Two optical barrels lie side by side in a transceiver's housing, and one part must hold both from below. Datum: x rearwards from the cage stop, z up from the underside, y from the middle.

Barrel axes are at y ±3.125, z 4.3. Their 4 mm collars run from x 7.1 to 11.7, under housing saddles that end at z 5.35. An M1.6 thread starts there at x 9.3, y 0; the screw's head is 3 mm across and 1.6 high. In front, a wall at x 6.25 to 7.05 has slots 3.1 wide, open below, for the 3 mm necks.

The ports' floor, z 1.955, is missing from x 1.9 to 6.25, out to y ±4.67; the part must complete it under the plugs, but for the middle: there the latch's tail, 3 mm wide and reaching back to x 5, swings up to z 1.95 and must stay free. A sleeve with its inside floor at z 0.15 slides on later from the rear. Its spring fingers, outside y ±2.8 and up to x 3.6, need room to bend upwards. Yearly need: 300,000.

Saddles, floor and screw seat come together in one open shape, so I die cast it in zinc, nickel plated, with the screw hole cored.

The bridge is 4.4 mm long and has two 4 mm saddles. Its top stops at z 3.4, well below the housing's saddles, so the screw's force goes into the collars and not into metal on metal. The single screw stands midway between the barrels and loads both alike. Its head is sunk to z 2.2 in a 3.2 mm counterbore, clear of the sleeve.

Two tongues, 3 mm wide, reach forwards to x 1.95 with their tops at z 1.955 and form the missing port floor. The 3.25 mm between them leaves the latch's tail free to swing. Under the wall they step up and fill the slots below the barrels' necks. At the front their outer undersides are cut back to z 0.75, which gives the fingers their room. The lower rear edge has a 0.3 mm chamfer, so the sleeve rides over it.

CAD program (CadQuery, mm):

```python
"""Optics clamp. Presses both barrels into the body's saddles; its tongues are the floor of the ports' far ends"""

import cadquery as cq

PLAY = 0.05
SLOT = 0.35
FLOOR_ROOT = 3.6
LAND_Y = 3
NOSE_LOW = 0.75
COLLAR_X = FLOOR_ROOT  # the cover lies free up to here, and gives with its fingers
PORT, PORT_PITCH, AXIS_Z = 4.69, 6.25, 4.3
CATCH_X = -3.6
PORT_END = CATCH_X + 9.25
WALL_X, WALL_T, NECK_D, FLANGE_D = PORT_END + 0.6, 0.8, 3, 4  # cradle wall, barrel neck and flange
WELL_X, SADDLE_END = 1.9, 11.5  # opening for the barrels, and end of the saddles that they are clamped in
LEAD = 0.3
SCREW_HOLE = 1.8
BOSS_D = 3.2
CLAMP_Y = 5.6
CLAMP_LOW = 0.25
CLAMP_TOP = 3.4
CLAMP_SEAT = 2.2
CLAMP_X = WALL_X + WALL_T + PLAY
CLAMP_SCREW_X = (CLAMP_X + SADDLE_END) / 2
PORTS = (PORT_PITCH / 2, -PORT_PITCH / 2)  # transmit, receive


def between(x0, x1, y0, y1, z0, z1):
    """A block given by its limits."""
    return cq.Workplane("XY", origin=(x0, y0, z0)).box(x1 - x0, y1 - y0, z1 - z0, centered=False)


port_floor, inner, outer = AXIS_Z - PORT / 2, PORTS[0] - NECK_D / 2, PORTS[0] + NECK_D / 2

# Bridge with a saddle, and a lead-in for the cover's floor
saddle = (
    cq.Workplane("YZ", origin=(CLAMP_X, 0, 0))
    .center(PORTS[0], AXIS_Z)
    .circle(FLANGE_D / 2)
    .extrude(SADDLE_END - CLAMP_X)
)
clamp = (
    between(CLAMP_X, SADDLE_END, 0, CLAMP_Y, CLAMP_LOW, CLAMP_TOP)
    .cut(saddle)
    .faces(">X")
    .edges("<Z")
    .chamfer(LEAD)
)

# Tongue; it shuts the slot under the barrel's neck, backs the cover's land and clears its fingers
clamp = (
    clamp.union(between(WELL_X + PLAY, CLAMP_X, inner, outer, CLAMP_LOW, port_floor))
    .union(between(WALL_X + PLAY, CLAMP_X, inner, outer, port_floor, AXIS_Z - NECK_D / 2 - PLAY))
    .cut(between(WELL_X, COLLAR_X, LAND_Y - SLOT / 2, outer, 0, NOSE_LOW))
)

clamp = clamp.mirror("XZ", union=True)
result = (
    clamp.faces("<Z")
    .workplane(origin=(CLAMP_SCREW_X, 0, CLAMP_LOW))
    .cboreHole(SCREW_HOLE, BOSS_D, CLAMP_SEAT - CLAMP_LOW)
)
```
